This shaft carries and turns the tether drum of a floating camera drone. The drum runs in lake water; the shaft's ends are dry. Datum: midway between the two bearings, z along the axis.

On each side sit a lip seal 10 x 17 x 5 from 6.4 to 11.4 mm and a bearing 8 x 16 x 5 from 12 to 17 mm. Both are pushed on over the ends. At +z a coupler drives from 17.5 to 22.2 mm: bore 8.1 mm, flat 3.04 mm from the axis. At −z a slip-ring sleeve has the same kind of bore, and a round socket, 4.4 mm across, sits inside the shaft's last 2.5 mm.

The plastic drum closes round the shaft in two halves at z = 0; its pockets follow your shape, within 19 mm across. The 2.5 mm tether enters there, and its cores run inside to the socket, potted in resin.

Torque is 0.5 N·m, 0.7 at peak. Yearly need: 4,000.

Seals, bearings and wet running ask for a turned stainless shaft; I take 316, with the flats and cross hole milled.

The diameters step down outward: a 16 mm collar, 12 mm shoulders, 10 mm seal tracks and 7.99 mm journals. The bearings therefore never scrape over a track, nor the end flats over a seal's lip, and each seal slides on over a lead-in that starts at 9.2 mm.

The collar, 5 mm wide, is shut in between the drum halves and locates them. A flat on it, 6.4 mm from the axis, drives the drum. It is 9.6 mm wide, so at 0.7 N·m its edge force is 700 / 4.8 = 146 N; the flat on the 8 mm end would give 265 N, too hard on plastic.

A 4.5 mm bore runs from the slip-ring end to just past the middle, so the driven end stays solid. A 3.3 mm cross hole lets the tether in on one side and the resin on the other. Beside the bore the slip-ring flat leaves only 0.75 mm of wall, but there it turns just the slip ring.

CAD program (CadQuery, mm):

```python
"""Drum shaft. The collar locates the drum and drives it by its flat. The seals' tracks are thicker than the journals, so that no bearing or flat passes over a track or lip.
The tether comes in through the cross hole on the collar's round side, and the resin on its flat side."""

import math
import cadquery as cq

SHAFT_D, SHAFT_TRACK, SHAFT_MIDDLE, DRIVE_FLAT, LEAD_IN = 7.99, 10, 12, 3, (0.4, 1.5)
COLLAR_D, COLLAR_HALF, COLLAR_FLAT = 16, 2.5, 6.4
SHAFT_SHOULDER, TRACK_END, DRIVE_START, SHAFT_END, SHAFT_BORE, SHAFT_BORE_END, SHAFT_CROSS_HOLE = 6, 11.9, 17.5, 22, 4.5, 2, 3.3


def slope(degrees):
    return math.tan(math.radians(degrees))


def spun(*points):
    """Revolves (radius, z) corners about Z."""
    return cq.Workplane("XZ").polyline(points).close().revolve(360, (0, 0, 0), (0, 1, 0))


r, track, middle, collar, bore, (rise, run) = SHAFT_D / 2, SHAFT_TRACK / 2, SHAFT_MIDDLE / 2, COLLAR_D / 2, SHAFT_BORE / 2, LEAD_IN
end = [(collar, COLLAR_HALF - 0.3), (collar - 0.3, COLLAR_HALF), (middle, COLLAR_HALF), (middle, SHAFT_SHOULDER - 0.3), (middle - 0.3, SHAFT_SHOULDER), (track, SHAFT_SHOULDER),
       (track, TRACK_END - run), (track - rise, TRACK_END), (r, TRACK_END), (r, SHAFT_END - 1), (r - 0.5, SHAFT_END), (0, SHAFT_END)]

shaft = spun(*((x, -z) for x, z in reversed(end)), *end)
shaft = shaft.cut(spun((0, -SHAFT_END), (bore, -SHAFT_END), (bore, SHAFT_BORE_END), (0, SHAFT_BORE_END + bore * slope(20))))
for flat, z0, z1 in ((COLLAR_FLAT, -COLLAR_HALF, COLLAR_HALF), (DRIVE_FLAT, DRIVE_START, SHAFT_END), (DRIVE_FLAT, -SHAFT_END, -DRIVE_START)):
    shaft = shaft.cut(cq.Workplane("XY").box(9 - flat, 18, z1 - z0, centered=(False, True, False)).translate((flat, 0, z0)))
shaft = shaft.cut(cq.Workplane("YZ").circle(SHAFT_CROSS_HOLE / 2).extrude(9, both=True))

result = shaft
```
